Staff open our laboratory cabinet with one hand, often gloved. The door is held by a magnet and breaks away at about 28 N; the customer allows 35 N. Design the pull for it.

It goes on the door's left upright, centred 18 mm from the left edge and 801 mm above the underside of the cabinet body. The upright is a hollow aluminium bar, 21 mm deep with 2 mm walls. Its front is flat from 8 to 35 mm from that edge, where the pane begins. Both front and back walls may be drilled, but no room air may leak through the front one.

The cabinet must fit in a space 700 mm deep, which leaves 120 mm in front of the door. It is wiped daily with water and mild detergent. We build 600 cabinets a year, with one handle each.

A bow of round rod gives a gloved hand a full grip and has no pockets for dirt. I bend it from 304 stainless and polish it, so wiping can't wear off a coating.

The rod is 9.525 mm stock. Its legs are 128 mm apart, which leaves 118 mm between them for the hand. The grip's centreline stands 34 mm out, with 29 mm behind it for fingers. In all it projects 39 mm, well inside the 120 mm available.

Both ends are tapped M4, 10 mm deep, so that screws can come from inside the upright and the front shows no heads. The bends have a 12 mm centreline radius and begin 22 mm from the door, so the threads lie wholly in straight rod, with 2.8 mm of steel round them. The flat ends cover the screw holes; seals under the screw heads can keep out the air. At 18 mm from the door's edge, the rod stands fully on the flat.

The model, in FreeCAD:

```python
"""Handle. The origin is on the door's front face, midway between the legs' axes; -Y points out of the door and Z up."""

import math

import FreeCAD as App
import Part
from FreeCAD import Vector

HANDLE_D = 9.525  # nearest stock rod to 10
HANDLE_SPAN = 128
HANDLE_OUT = 34
HANDLE_R = 12
HANDLE_THREAD = 4
HANDLE_TAP = 10

half = HANDLE_SPAN / 2
bend_y = -HANDLE_OUT + HANDLE_R
bend_z = half - HANDLE_R
mid = HANDLE_R * math.sqrt(0.5)

p1 = Vector(0, 0, -half)
p2 = Vector(0, bend_y, -half)
p3 = Vector(0, -HANDLE_OUT, -bend_z)
p4 = Vector(0, -HANDLE_OUT, bend_z)
p5 = Vector(0, bend_y, half)
p6 = Vector(0, 0, half)
path = Part.Wire([
    Part.LineSegment(p1, p2).toShape(),
    Part.Arc(p2, Vector(0, bend_y - mid, -bend_z - mid), p3).toShape(),
    Part.LineSegment(p3, p4).toShape(),
    Part.Arc(p4, Vector(0, bend_y - mid, bend_z + mid), p5).toShape(),
    Part.LineSegment(p5, p6).toShape(),
])
profile = Part.Wire([Part.Circle(p1, Vector(0, -1, 0), HANDLE_D / 2).toShape()])
handle = path.makePipeShell([profile], True, False)

# tapped M4
for end in (p1, p6):
    handle = handle.cut(Part.makeCylinder(HANDLE_THREAD / 2, HANDLE_TAP, end, Vector(0, -1, 0)))

result = handle
Part.show(result)
```
